This part sits at the upper end of the bellows in a normally closed vacuum valve, where it holds the plastic bush that guides the moving stem and forms the upper seat of the closing spring. Taking the ledge in the bellows flange as zero, the recess above it is 20 mm across and 2.5 mm deep, the opening below it is 17.5 mm, and the bush has an 11.58 mm sleeve under a 16 mm head that must rest at 2.5 mm, with its bearing 11.5 to 17.5 mm below the ledge. The spring, 16.5 mm outside and 13.3 mm inside, pushes up at the ledge's level with 54 N shut and 60 N open, while each closing lands an estimated 0.09 J on the bush's head; the place is ungreased vacuum at 5 to 60 °C, and 3,000 valves are built a year.

Spring and closing blow push in opposite directions here. The blow goes down into the ledge, but nothing above holds the ring against the spring's 60 N, so it is welded into the recess. That calls for a weldable metal that stays clean in vacuum: stainless 304, turned.

The rim is 19.97 mm, with 0.03 mm play in the recess, and 2.5 mm thick, so its top is flush and carries the bush's head at the right height. Its lower edge is chamfered 0.3 mm to clear the recess's corner.

A hub of 13.1 mm reaches 5 mm down into the spring and centres it with 0.2 mm play. It also lengthens the bush's seat by 5 mm, which holds the bush upright although its bearing lies well below. The seat is 11.5 mm, for 0.08 mm interference, and leaves a hub wall of (13.1 − 11.5) / 2 = 0.8 mm. Hub, rim and seat are cut in one chucking, so they share one axis.

CAD program (CadQuery, mm):

```python
"""Stem guide. Upper seat of the spring, and holder of the bush; z = 0 is the top face."""

import cadquery as cq

EDGE = 0.3  # broken edges
HUB_D = 13.1
FIT = 0.03
GUIDE_D = 20
GUIDE_T = 2.5
GUIDE_L = 7.5
BUSH_OD = 11.5


def section(points):
    """Half section of a round piece, from (diameter, height) points."""
    return cq.Workplane("XZ").polyline([(d / 2, z) for d, z in points]).close()


rim = GUIDE_D - FIT
guide = section([(BUSH_OD + 2 * EDGE, 0), (rim, 0), (rim, EDGE - GUIDE_T), (rim - 2 * EDGE, -GUIDE_T), (HUB_D, -GUIDE_T),
                 (HUB_D, EDGE - GUIDE_L), (HUB_D - 2 * EDGE, -GUIDE_L), (BUSH_OD, -GUIDE_L), (BUSH_OD, -EDGE)]
                ).revolve(360, (0, 0, 0), (0, 1, 0))

result = guide
```
